This housing holds the two tapered roller bearings on which a forearm swings, with 1.7 kNm of overturning moment. Depths count down from the face that the forearm's spindle is screwed to. The spindle's head ends at 18 mm. A seal of 110 mm outside diameter lies at 21 to 33, and 30212 bearings (110 mm outside, 23.75 wide) lie at 35 to 58.75 and 203.25 to 227, back to back. The spindle's end reaches to 242.5, and a cap with a 110.05 mm spigot, 10 mm long, is pressed into the housing's lower end, round the spindle's 80 mm nut. The hub is welded into two plates with 128.4 mm holes, at 31 to 43 and 237 to 245. It is carried at the arm's end, so weight counts. Forty a year.

Each bearing takes about 1.7 kNm / 0.168 m = 10 kN, so the seats must be round and in line after welding. I turn the hub from S355 hollow bar, which welds well, and grind both seats in one holding once it is in its box.

The outside is 128 mm and the length 228 mm, from 20 to 248. Both seats are 109.96 mm, a light press. The upper one runs on to take the seal; the lower one runs on past the nut and takes the cap. Between them the bore drops to 100 mm, which gives each outer ring a 5 mm shoulder.

Between the two plates the outside is waisted to 114 mm, leaving a 7 mm wall. That saves about 2.4 kg. Sloping ends lead back to the full diameter, so no sharp step is cut near the welds.

CAD program (FreeCAD, mm):

```python
"""Elbow hub. z is the depth below the face that the spindle is screwed to, so the hub stands upside down here."""

import FreeCAD as App
import Part
from FreeCAD import Vector

LEAD_IN = 1
CUP_TIGHT = 0.04


class Taper:  # ISO 355 tapered roller bearings
    def __init__(self, name, od, width):
        self.name, self.od, self.width = name, od, width


class Swivel:
    def __init__(self, bearing, seal_t, hub_d, hub_end, last, head_t):
        self.bearing, self.seal_t = bearing, seal_t
        self.hub_d, self.hub_end = hub_d, hub_end
        self.last, self.head_t = last, head_t


class Waist:  # of a hub that lies inside its housing, between its two welds
    def __init__(self, d, start, end):
        self.d, self.start, self.end = d, start, end


ELBOW_UNIT = Swivel(Taper("30212", od=110, width=23.75), seal_t=12, hub_d=128, hub_end=248, last=227, head_t=18)
ELBOW_WAIST = Waist(114, 68, 196)
HUB_GAP = 2
HUB_SHOULDER = 5


def half_section(*points):
    """The face that a round piece is revolved from: (radius, z), and a third entry where the corner is chamfered."""
    corners = []
    for before, here, after in zip(points[-1:] + points[:-1], points, points[1:] + points[:1]):
        corner = Vector(here[0], 0, here[1])
        if len(here) == 3:
            for other in (before, after):
                corners.append(corner + (Vector(other[0], 0, other[1]) - corner).normalize() * here[2])
        else:
            corners.append(corner)
    return Part.Face(Part.makePolygon(corners + corners[:1]))


def cup_seat(unit):
    return round(unit.bearing.od - CUP_TIGHT, 2)


def first_seat(unit):
    """Where the bearing next to the spindle's head begins."""
    return unit.head_t + 2 * HUB_GAP + 1 + unit.seal_t


unit = ELBOW_UNIT
waist = ELBOW_WAIST

start, seat, land = unit.head_t + HUB_GAP, cup_seat(unit) / 2, unit.bearing.od / 2 - HUB_SHOULDER
near, far, outside = first_seat(unit) + unit.bearing.width, unit.last - unit.bearing.width, unit.hub_d / 2
ramp = unit.hub_d - waist.d
section = half_section((seat, start, LEAD_IN), (outside, start, LEAD_IN),
                       (outside, waist.start), (waist.d / 2, waist.start + ramp), (waist.d / 2, waist.end - ramp), (outside, waist.end),
                       (outside, unit.hub_end, LEAD_IN), (seat, unit.hub_end, LEAD_IN),
                       (seat, far), (land, far), (land, near), (seat, near))

result = section.revolve(Vector(0, 0, 0), Vector(0, 0, 1), 360)
Part.show(result)
```
